An underwater lamp lights the way for a seabed rover's camera, to 100 m depth. Its housing holds these bought or finished pieces on one axis:

- a glass window, 68 mm across and 10 mm thick, sealed at its edge by a 2.62 mm O-ring;
- a retaining ring in front, 100 mm across, with four M4 screws on an 83 mm circle;
- a 20 W LED plate, 57.4 mm across and 2 mm thick, with two M3 screws 50 mm apart. Its emitters stand 5 mm high, and it must shed its heat into the water;
- a cable connector at the centre of the back, with a 7/16-20 thread 16 mm long.

A flat bracket fastens to the back by two M5 screws, 68 mm apart on a vertical line. The lamp's axis is only 54 mm above the deck. Shocks reach 3 g. Twenty a year.

All its neighbours are round and on one axis, so I turn it from 6061-T6 bar: 96 mm across and 46 mm long.

The diameter follows from the front. Outside the window come its O-ring groove and the M4 threads, with about 3.4 mm of metal between them and 4.5 mm outside. At 96 mm the body clears the deck by 6 mm.

The glass rests on a ledge with a 58 mm opening. At 1 MPa it sees about 1.2 × 29² / 10² = 10 MPa. Its seat is 10.2 mm deep, so the retaining ring bears on metal and does not squeeze the glass.

The LED plate is screwed to a second ledge, part of the solid body, so its heat goes straight to the wet outside. Behind it a 40 mm room takes the leads.

The 10 mm floor gives the connector its thread. The bracket's M5 threads are blind, in the thick ring round that room, so no screw opens a path for water.

The part in FreeCAD (millimetres):

```python
"""Lamp housing. The origin is the middle of its back; z runs forward to the window, and y is up on the rover."""

import math
import FreeCAD as App
import Part
from FreeCAD import Vector

SIGNAL_PORT = 11.11
PITCH = {3: 0.5, 4: 0.7, 5: 0.8}
CORE = {3: 2.5, 4: 3.3, 5: 4.2}
LAMP_D = 96
LAMP_L = 46
LAMP_APERTURE = 58
LED_SEAT, LED_SCREWS, LAMP_FLOOR, LAMP_MOUNTS = 20, 25, 10, 34
PORT_D = 68
PORT_T = 10
BEZEL_PCD = 83
SMALL_GROOVE = (2.05, 3.6)
Z = Vector(0, 0, 1)


def circle_of(pcd, angles, z=0):
    """Points on a pitch circle: at the given angles, or so many evenly spaced."""
    angles = [360 * k / angles for k in range(angles)] if isinstance(angles, int) else angles
    return [Vector(pcd / 2 * math.cos(math.radians(a)), pcd / 2 * math.sin(math.radians(a)), z) for a in angles]


def holes(points, out, d, depth):
    """Holes, or threads right through, from a face that looks along out."""
    return [Part.makeCylinder(d / 2, depth, p, -out) for p in points]


def blind_threads(points, out, d, depth):
    """The tap drill goes two pitches past the thread and ends in its point."""
    drilled = depth + 2 * PITCH[d]
    tools = []
    for p, thread in zip(points, holes(points, out, d, depth)):
        drill = Part.makeCylinder(CORE[d] / 2, drilled, p, -out)
        tip = Part.makeCone(CORE[d] / 2, 0, 0.3 * CORE[d], p - out * drilled, -out)
        tools.append(thread.multiFuse([drill, tip]).removeSplitter())
    return tools


def half_section(*corners):
    """The half section of a turned piece: (diameter, z) or (diameter, z, chamfer) for each corner."""
    spots, outline = [Vector(c[0] / 2, 0, c[1]) for c in corners], []
    for k, corner in enumerate(corners):
        near = (spots[k - 1], spots[(k + 1) % len(spots)])
        outline += [spots[k] + (p - spots[k]).normalize() * corner[2] for p in near] if len(corner) > 2 else [spots[k]]
    return Part.Face(Part.makePolygon(outline + [outline[0]]))


def window_seat(front, aperture):
    """Corners of the window's bore, with the groove of its O-ring."""
    groove, top = PORT_D + 2 * SMALL_GROOVE[0], front - (PORT_T - SMALL_GROOVE[1]) / 2
    return [
        (PORT_D + 0.2, front, 0.5),
        (PORT_D + 0.2, top),
        (groove, top),
        (groove, top - SMALL_GROOVE[1]),
        (PORT_D + 0.2, top - SMALL_GROOVE[1]),
        (PORT_D + 0.2, front - PORT_T - 0.2),
        (aperture, front - PORT_T - 0.2),
    ]


def make_lamp_housing():
    ledge = LAMP_L - LED_SEAT - 2
    section = half_section(
        (0, 0),
        (LAMP_D, 0, 3),
        (LAMP_D, LAMP_L, 0.5),
        *window_seat(LAMP_L, LAMP_APERTURE),
        (LAMP_APERTURE, ledge),
        (40, ledge),
        (40, LAMP_FLOOR),
        (0, LAMP_FLOOR),
    )
    housing = section.revolve(Vector(0, 0, 0), Z, 360)
    tools = holes([Vector(0, 0, 0)], -Z, SIGNAL_PORT, LAMP_FLOOR)
    tools += blind_threads(circle_of(BEZEL_PCD, 4, LAMP_L), Z, 4, 9.5)
    tools += blind_threads(circle_of(2 * LED_SCREWS, (90, 270), ledge), Z, 3, 7)
    tools += blind_threads(circle_of(2 * LAMP_MOUNTS, (90, 270)), -Z, 5, 11.5)
    return housing.cut(tools).removeSplitter()


result = make_lamp_housing()
Part.show(result)
```
